Adapter between a collision sensor's steel stem and a robot tool.

- Tool side, the datum: the tool lies flat on it. Six M8 screws on a 100 mm circle at 30° + 60° steps; two 8 mm pins on the same circle at 0 and 180°.
- Stem side: a flat 52 mm face. M6 threads on a 44 mm circle at 67.5, 112.5, 157.5, 247.5, 292.5 and 337.5°, from 1.3 to 12.5 mm deep. Holes for 6 mm dowels at 22.5 and 202.5°, 11 mm deep.
- The M6 screws go in from the tool side; heads 10 mm across, 6 mm high.
- Outside diameter: 130 mm, like the sensor.
- Loads in a collision: 4,715 N push, up to about 331 N·m twist, 370 N·m tilt.
- Dust and oil mist must not enter the sensor side through the tool's screw holes.
- 600 a year.

Screw heads and threads share the thickness here, and 12 mm is enough for both. The M6 heads sink 6.6 mm and leave 5.4 mm to clamp. The M8 threads are 8.5 mm deep, drilled to 10.6 mm with a flat-bottomed drill, so 1.4 mm stays closed toward the sensor. A common 118° point would reach 2.0 mm further, to 12.6 mm, and break through.

Twist goes through two dowels pressed into the plate: 331 N·m / 44 mm = 7,520 N each if the screws' friction takes nothing. Over 10 mm of length that bears 7,520 / (6 × 10) = 125 MPa on the hole, which 6061-T6 carries. Steel would add mass at the wrist for no need.

The disc is turned from a sawn slug, then drilled, tapped and reamed from the tool side in one setting, so both patterns share one centre. The 8 mm pin holes are reamed 9 mm deep, after a flat-bottomed 7.8 mm drill to 9.6 mm; a 118° point would leave less than 0.1 mm there. It is anodised black.

The model, in build123d:

```python
"""Tool plate."""

from math import cos, radians, sin
from build123d import *

OD = 130
R = OD / 2
SLIP, PRESS = 0.02, -0.02  # reamed holes for m6 dowels, ISO 2338 and ISO 8734
REAM_STOCK, REAM_RUN_OUT = 0.2, 0.6
PITCH = {2: 0.4, 3: 0.5, 4: 0.7, 6: 1, 8: 1.25}  # ISO metric coarse
TAP_DRILL = {2: 1.6, 3: 2.5, 4: 3.3, 6: 5, 8: 6.8}
CLEAR = {2: 2.4, 3: 3.4, 4: 4.5, 6: 6.6}
RUN_OUT, SHORT_RUN_OUT = 3, 1.7  # pitches of drilled hole under a thread
MOUTH = 0.6  # a hole's chamfer is this much wider than the hole
DOWEL_D = 6
PLATE_T, PLATE_EDGE = 12, 0.6
TOOL_R = 22
TOOL_M = 6
TOOL_SCREW_ANGLES, TOOL_DOWEL_ANGLES = (67.5, 112.5, 157.5, 247.5, 292.5, 337.5), (22.5, 202.5)
TOOL_HEAD_D = 11
TOOL_HEAD_DEPTH = 6.6
FLANGE_R, FLANGE_M, FLANGE_THREAD, FLANGE_PIN_D, FLANGE_PIN_DEPTH, FLANGE_PIN_ANGLES = 50, 8, 8.5, 8, 9, (0, 180)
FLANGE_SCREW_ANGLES = [30 + 60 * k for k in range(6)]
PLATE_SECTION = [(0, 0), (R - PLATE_EDGE, 0), (R, PLATE_EDGE), (R, PLATE_T - PLATE_EDGE), (R - PLATE_EDGE, PLATE_T), (0, PLATE_T)]


def polar(radius, angle):
    return radius * cos(radians(angle)), radius * sin(radians(angle))


def from_below(radius, angles, z):
    """Places on a circle, on a face that looks down."""
    return [Pos(*polar(radius, a), z) * Rot(180, 0, 0) for a in angles]


def outline(corners, plane=Plane.XZ):
    """A closed sketch through corners (u, v) or (u, v, radius)."""
    with BuildSketch(plane) as sketch:
        Polygon(*[c[:2] for c in corners], align=None)
        for u, v, *radius in corners:
            if radius:
                fillet(sketch.vertices().sort_by_distance((u, v, 0))[0], radius[0])
    return sketch.sketch


def chamfered_hole(d, depth):
    CounterSinkHole(d / 2, (d + MOUTH) / 2, depth, counter_sink_angle=90)


def tapped_hole(m, depth, pitches=RUN_OUT):
    """A blind thread, drilled some pitches deeper."""
    chamfered_hole(m, depth)
    Hole(TAP_DRILL[m] / 2, depth + pitches * PITCH[m])


def dowel_hole(d, depth):
    """A blind reamed hole, drilled a little deeper."""
    chamfered_hole(d, depth)
    Hole((round(d, 1) - REAM_STOCK) / 2, depth + REAM_RUN_OUT)


with BuildPart() as plate:
    revolve(outline(PLATE_SECTION), Axis.Z)
    with Locations(from_below(TOOL_R, TOOL_SCREW_ANGLES, 0)):
        CounterBoreHole(CLEAR[TOOL_M] / 2, TOOL_HEAD_D / 2, TOOL_HEAD_DEPTH, PLATE_T)
    with Locations(from_below(TOOL_R, TOOL_DOWEL_ANGLES, 0)):
        chamfered_hole(DOWEL_D + PRESS, PLATE_T)
    with Locations(from_below(FLANGE_R, FLANGE_SCREW_ANGLES, 0)):
        tapped_hole(FLANGE_M, FLANGE_THREAD, SHORT_RUN_OUT)
    with Locations(from_below(FLANGE_R, FLANGE_PIN_ANGLES, 0)):
        dowel_hole(FLANGE_PIN_D + SLIP, FLANGE_PIN_DEPTH)

result = plate.part
```
